Steam leaves this pressure cooker through a tube in the top of its lid, and a weight sits on the tube to set the pressure. Heights are from the lid's outer face.

Lid and nut: the sheet is 2.5 mm thick with a 10.2 mm hole. Under it lies a silicone washer, 1.6 mm thick when squeezed, with a 9.4 mm bore that must grip a plain surface. An M10 × 1 nut follows, threaded 14.5 mm deep.

Weight: 132 g in all, to lift at 103 kPa. Its 90° cone must seat on an edge 17.5 mm up. Its body has a 9.7 mm bore and a foot 5.5 mm up. A snap ring in the bore, of 0.8 mm wire and 9.2 mm inside, sits 7.9 mm up at rest. It must stop the weight after 2 to 3 mm of lift, yet ride off and on with a firm pull or push.

Steam at 121 °C, up to 0.9 g/s. The yearly need is 100,000.

The bore follows from the weight: 0.132 × 9.81 / 103 kPa = 12.6 mm², which is 4 mm across. It passes over 3 g/s at that pressure, ample for 0.9 g/s. The seat's edge must stay sharp and clean in steam, so the tube is turned from stainless 303, reamed and passivated.

Hexagon bar, 13 mm across flats, leaves a 3 mm collar that a spanner can hold. It clears the weight's foot by 2.5 mm.

Above it, an 8 mm neck widens to a 9.4 mm head, which guides the weight's bore with 0.3 mm of play. The snap ring meets the head's lower flank after about 2.7 mm of lift. Both flanks slope at 19°, so a firm pull or push spreads the ring instead of wedging it.

Below the collar, the shank stays plain for 4.1 mm, through sheet and washer, so that steam cannot follow a thread. A relief and the M10 × 1 thread follow, to 17 mm below the lid's face.

The part in FreeCAD (millimetres):

```python
"""Vent tube."""

import math

import FreeCAD as App
import Part
from FreeCAD import Vector

LID_T = 2.5
SEAL_SQUEEZED = 1.6
SHANK_L = LID_T + SEAL_SQUEEZED
COLLAR_AF, COLLAR_H = 13, 3
VENT_THREAD, VENT_STUD, VENT_NECK, VENT_NECK_H, VENT_HEAD, VENT_H, SEAT_D = 10, 17, 8, 9, 9.4, 17.5, 4  # M10 x 1
VENT_RAMP = 2  # both flanks of the head slope under 20 degrees, so that the snap ring cannot wedge
RELIEF_W = 2
RELIEF_DEPTH = 0.8


def turned(outline):
    """A solid of revolution about z from (r, z) corners."""
    points = [Vector(0, r, z) for r, z in outline]
    face = Part.Face(Part.makePolygon(points + points[:1]))
    return face.revolve(Vector(0, 0, 0), Vector(0, 0, 1), 360)


def stud(thread, length):
    """Outline of a stud under a shoulder at z = 0, from its tip: fine thread, relief, plain shank."""
    r, root, start = thread / 2, thread / 2 - RELIEF_DEPTH, -SHANK_L - RELIEF_W
    return [(root, -length), (r, RELIEF_DEPTH - length), (r, start), (root, start), (root, -SHANK_L), (r, -SHANK_L), (r, 0)]


neck, head, bore = VENT_NECK / 2, VENT_HEAD / 2, SEAT_D / 2
outline = [(COLLAR_AF * 0.6, 0), (COLLAR_AF * 0.6, COLLAR_H - 1), (COLLAR_AF / 2, COLLAR_H), (neck, COLLAR_H), (neck, VENT_NECK_H),
           (head, VENT_NECK_H + VENT_RAMP), (head, VENT_H - VENT_RAMP), (neck, VENT_H)]

corner_r = COLLAR_AF / 2 / math.cos(math.pi / 6)
corners = [Vector(corner_r * math.cos(i * math.pi / 3), corner_r * math.sin(i * math.pi / 3), -VENT_H) for i in range(6)]
hexagon = Part.Face(Part.makePolygon(corners + corners[:1])).extrude(Vector(0, 0, 3 * VENT_H))

vent = turned([(bore, -VENT_STUD), *stud(VENT_THREAD, VENT_STUD), *outline, (bore, VENT_H)]).common(hexagon)

result = vent
Part.show(result)
```
